This is the fixed base of a desktop robot arm, screwed to a board with M4 screws within 180 x 100 mm. Measure from the turning axis at board level, x forward. A bearing plate lies on it at z = 34.5, held by M3 screws at (36.8, 0) and (-38.5, ±22.5). Around the rear screws the plate has sockets 1.4 mm deep: a round 6.2 mm one on the left and a 6.2 x 7 mm slot on the right.

A standard servo stands shaft up at x = -55, its ears' underside at z = 31.7 and its 40.4 x 20 mm case running back from x = -44.9. Its pinion meshes with a gear of 39.2 mm radius on the axis; the teeth push with up to 63 N. A clip-on cover closes the top at z = 56. The axis needs a hex key from below, and the servo's lead must get out. Indoor use, 300 a year.

The gear centres must stay 55 mm apart under 63 N, so servo and plate are both located by this one piece. It is a PLA print, made feet down.

The plan is a teardrop with a 2.2 mm wall. The drum's 40.3 mm inner radius clears the gear by 1.1 mm, and the tail holds the servo. Two pillars and a rear corbel seat its ears and hold the case lengthwise with 0.2 mm of play. Webs carry the tooth force from the pillars to the flanks, and the lead drops between them to a notch in the wall.

Three sloped corbels carry the plate, with nuts slid in from the side. The rear two have 6 mm spigots, 1.2 mm high, for its sockets. The floor covers only the tail, which leaves the axis open to the key. The side feet stand beside the narrowing tail, so the width stays at 87 mm. Recesses in the flanks take the cover's clips.

The part in FreeCAD (millimetres):

```python
"""Housing."""

import math
import FreeCAD as App
import Part
from FreeCAD import Vector

PLAY = 0.3  # between printed faces that slide
PUSH_FIT = 0.2  # across a printed seat that locates a part
M3_CLEAR = 3.4
LEAD_IN = 0.4
NUT_PLAY = 0.25  # across the flats of a pocket
NUT = {3: (5.5, 2.4, 4), 4: (7, 3.2, 5), 6: (10, 5.2, 7)}
BALL_D = 6
SERVO_L = 40.4
SERVO_UP = 10
SERVO_NOSE = 10.1  # output from the nearer end
SERVO_MID = SERVO_NOSE - SERVO_L / 2
SERVO_HOLES = [(SERVO_MID + x * 49.5 / 2, y * 5) for x in (-1, 1) for y in (-1, 1)]
SERVO_COLLAR = SERVO_UP + 1.6
SERVO_TIP = SERVO_COLLAR + 3.8
SERVO_PILOT = 2.3
HORN_TOP, HORN_T = SERVO_TIP + 1.2, 2
DRUM_R, HOUSING_H, WALL = 42.5, 56, 2.2
TAIL_X, TAIL_HALF = -96, 14
FLANK = math.degrees(math.asin(DRUM_R / math.hypot(TAIL_X, TAIL_HALF)) - math.atan(TAIL_HALF / -TAIL_X))
FOOT_W, FOOT_T, FOOT_HOLE, GUSSET_T, GUSSET_H = 23, 4, 4.5, 3, 19
FRONT_FOOT, SIDE_FOOT, SIDE_FOOT_AT = 16.5, 19, 60
FLOOR, FLOOR_FRONT = 1.2, -36  # under the tail only: the drum is open for the key of the centre screw
POST_HALF, POST_FOOT = 4.8, 24
SPIGOT_D, SPIGOT_H = 6, 1.2  # on the two rear posts
BASE_LEAD_EXIT = -60  # bearing of the notch for the base servo's lead
CATCHES = ((46, 0.5), (82, 0.35))  # place along each flank, and how deep it clicks in
CATCH_Z, CATCH_W, CATCH_RAMP = 50, 7, 30
TONGUE_X = -WALL - 0.15  # outer face of the cover's tongues, from the flank
MODULE = 1.375
PINION_TEETH = 25
GEAR_TEETH = 55
PINION_X = -MODULE * (PINION_TEETH + GEAR_TEETH) / 2
PLATE_Z, PLATE_TOP = 34.5, 44
PLATE_SCREWS = [(36.8, 0), (-38.5, 22.5), (-38.5, -22.5)]
POST_TURNS = (0, 90 + FLANK, -90 - FLANK)  # each post faces its wall
PLATE_NUT_Z = PLATE_Z - 7.4
GROOVE_DEPTH = 2
BALL_Z = PLATE_TOP - GROOVE_DEPTH + BALL_D / 2
GEAR_Z = BALL_Z + BALL_D / 2 - GROOVE_DEPTH
PINION_Z = GEAR_Z + PLAY
BASE_SERVO_Z = PINION_Z + HORN_T - HORN_TOP
UP = Vector(0, 0, 1)


def spot(radius, degrees, about=(0, 0)):
    angle = math.radians(degrees)
    return Vector(about[0] + radius * math.cos(angle), about[1] + radius * math.sin(angle), 0)


def contour(circles):
    """The face that a taut band makes round circles (x, y, r), taken anticlockwise."""
    spans = []
    for (ax, ay, ar), (bx, by, br) in zip(circles, circles[1:] + circles[:1]):
        out = math.degrees(math.atan2(by - ay, bx - ax) - math.acos((ar - br) / math.hypot(bx - ax, by - ay)))
        spans.append((spot(ar, out, (ax, ay)), spot(br, out, (bx, by)), out))
    edges = []
    for (x, y, r), (_, arrive, before), (leave, reach, after) in zip(circles, spans[-1:] + spans, spans):
        sweep = (after - before) % 360
        edges.append(Part.Arc(arrive, spot(r, before + sweep / 2, (x, y)), leave).toShape())
        edges.append(Part.LineSegment(leave, reach).toShape())
    return Part.Face(Part.Wire(edges))


def corners(*points):
    """A polygon's face."""
    points = [Vector(*p) for p in points]
    return Part.Face(Part.makePolygon(points + points[:1]))


def hexagon(flats):
    return corners(*[spot(flats / math.sqrt(3), 60 * k) for k in range(6)])


def across(points, y0, y1):
    """Extrudes an outline in x and z from y0 to y1."""
    return corners(*[(x, y0, z) for x, z in points]).extrude(Vector(0, y1 - y0, 0))


def upright(face, z0, z1):
    """Extrudes an outline in x and y from z0 to z1."""
    return face.translated(Vector(0, 0, z0)).extrude(Vector(0, 0, z1 - z0))


def disc(r, z0, z1, at=(0, 0)):
    return Part.makeCylinder(r, z1 - z0, Vector(at[0], at[1], z0))


def oblong(length, width, z0, z1, at=(0, 0)):
    return Part.makeBox(length, width, z1 - z0, Vector(at[0] - length / 2, at[1] - width / 2, z0))


def on_level(part, z):
    return [e for e in part.Edges if abs(e.BoundBox.ZMin - z) < 0.01 and abs(e.BoundBox.ZMax - z) < 0.01]


def teardrop(inset):
    """The housing's plan, so far inside its outer wall."""
    corner = 1.5 if inset == 0 else 0.5
    x = TAIL_X + inset + corner
    y = (DRUM_R - inset - corner + x * math.sin(math.radians(FLANK))) / math.cos(math.radians(FLANK))
    return contour([(0, 0, DRUM_R - inset), (x, y, corner), (x, -y, corner)])


def on_flank(hand, along, z=0):
    """A place on the left (1) or right (-1) flank of the housing, with x pointing outward."""
    turn = App.Placement(Vector(0, 0, 0), App.Rotation(UP, hand * (90 + FLANK)))
    return turn * App.Placement(Vector(DRUM_R, hand * along, z), App.Rotation())


def foot(reach):
    part = across([(-2, 0), (reach, 0), (reach, FOOT_T + 1), (-2, GUSSET_H + 1)], -FOOT_W / 2, FOOT_W / 2)
    plan = oblong(40, FOOT_W, 0, GUSSET_H + 1, at=(reach - 20, 0))
    plan = plan.makeFillet(2, [e for e in plan.Edges if e.BoundBox.ZLength > 1])
    part = part.common(plan)
    slot = oblong(2 * (reach + 1), FOOT_W - 2 * GUSSET_T, FOOT_T, FOOT_T + 2 * GUSSET_H)
    slot = slot.makeFillet(0.9, [e for e in slot.Edges if e.BoundBox.XLength > 1])
    part = part.cut(slot).removeSplitter()
    # the long edges of the gussets' slopes
    slope = [e for e in part.Edges if min(e.BoundBox.XLength, e.BoundBox.ZLength) > 5]
    part = part.makeFillet(0.8, slope)
    return part.cut(disc(FOOT_HOLE / 2, 0, FOOT_T, at=(reach - 8.5, 0)))


def catch(barb, grow=0.0):
    """The bead on a tongue of the cover, or with grow the recess that it clicks into."""
    root, crest = TONGUE_X - 0.2, barb - WALL + grow
    ramp = (crest - root) / math.tan(math.radians(CATCH_RAMP))
    ridge = [(root, -1.6 - grow), (crest, -0.3 - grow), (crest, 0.2), (root, 0.2 + ramp)]
    width = CATCH_W - 2 + 8 * grow
    return across(ridge, -width / 2, width / 2)


housing = upright(teardrop(0), 0, HOUSING_H)
housing = housing.fuse(foot(FRONT_FOOT).translated(Vector(DRUM_R, 0, 0)))
for hand in (1, -1):
    housing = housing.fuse(foot(SIDE_FOOT).transformed(on_flank(hand, SIDE_FOOT_AT).toMatrix()))
housing = housing.removeSplitter()
housing = housing.cut(upright(teardrop(WALL), FLOOR, HOUSING_H))
opening = oblong(2 * DRUM_R, 2 * DRUM_R, 0, FLOOR, at=(FLOOR_FRONT + DRUM_R, 0))
housing = housing.cut(upright(teardrop(WALL), 0, FLOOR).common(opening)).removeSplitter()
housing = housing.makeChamfer(0.5, on_level(housing, HOUSING_H))

# a corbel and two pillars seat the servo's ears, and locate its case along the gears' line of centres;
# its lead drops between the pillars, whose webs take the tooth force to the flanks
front, back = (PINION_X + SERVO_MID + end * (SERVO_L + PUSH_FIT) / 2 for end in (1, -1))
corbel = [(back, BASE_SERVO_Z), (back, BASE_SERVO_Z - 10), (TAIL_X + 1, BASE_SERVO_Z - 21), (TAIL_X + 1, BASE_SERVO_Z)]
housing = housing.fuse(across(corbel, -8, 8))
flank = (DRUM_R - WALL / 2 + front * math.sin(math.radians(FLANK))) / math.cos(math.radians(FLANK))
for hand in (1, -1):
    housing = housing.fuse(oblong(7.4, 6, FLOOR, BASE_SERVO_Z, at=(front + 3.7, hand * 5.5)))
    web = corners(
        (front, hand * 8, FLOOR),
        (front, hand * flank, FLOOR),
        (front, hand * flank, 12),
        (front, hand * 8, BASE_SERVO_Z - 4),
    )
    housing = housing.fuse(web.extrude(Vector(1.7, 0, 0)))
housing = housing.removeSplitter()
seat = [e for e in on_level(housing, BASE_SERVO_Z) if min(abs(e.CenterOfMass.x - x) for x in (front, back)) < 0.01]
housing = housing.makeChamfer(LEAD_IN, seat)
for x, y in SERVO_HOLES:
    housing = housing.cut(disc(SERVO_PILOT / 2, BASE_SERVO_Z - 9, BASE_SERVO_Z, at=(PINION_X + x, y)))

# corbels for the bearing plate, each with a nut slid in from the side
flats = NUT[3][0] + NUT_PLAY
roof = PLATE_NUT_Z + NUT[3][1]
for (x, y), outward in zip(PLATE_SCREWS, POST_TURNS):
    reach = DRUM_R - WALL + 0.5 - x * math.cos(math.radians(outward)) - y * math.sin(math.radians(outward))
    section = [(-4, PLATE_Z), (-4, POST_FOOT), (reach, POST_FOOT - 1.2 * (reach + 4)), (reach, PLATE_Z)]
    post = across(section, -POST_HALF, POST_HALF)
    if outward:
        spigot = disc(SPIGOT_D / 2, PLATE_Z, PLATE_Z + SPIGOT_H)
        spigot = spigot.makeChamfer(0.3, on_level(spigot, PLATE_Z + SPIGOT_H))
        post = post.fuse(spigot)
    for room in (
        disc(M3_CLEAR / 2, PLATE_NUT_Z - 3.2, PLATE_NUT_Z),
        upright(hexagon(flats), PLATE_NUT_Z - PLAY, roof),
        oblong(6, flats, PLATE_NUT_Z - PLAY, roof, at=(-3, 0)),
        # the hole above the nut starts as a slot, then a square, so that each layer bridges
        oblong(M3_CLEAR, flats, roof, roof + 0.35),
        oblong(M3_CLEAR, M3_CLEAR, roof, roof + 0.7),
        disc(M3_CLEAR / 2 - 0.05, roof, PLATE_Z + SPIGOT_H),
    ):
        post = post.cut(room)
    place = App.Placement(Vector(x, y, 0), App.Rotation(UP, outward))
    housing = housing.fuse(post.transformed(place.toMatrix()))
housing = housing.removeSplitter()

for hand in (1, -1):
    for along, barb in CATCHES:
        housing = housing.cut(catch(barb, 0.15).transformed(on_flank(hand, along, CATCH_Z).toMatrix()))
# notch for the lead and its socket
notch = oblong(10, 9, 0, 3.2, at=(DRUM_R, 0))
housing = housing.cut(notch.rotated(Vector(0, 0, 0), UP, BASE_LEAD_EXIT))

result = housing.removeSplitter()
Part.show(result)
```
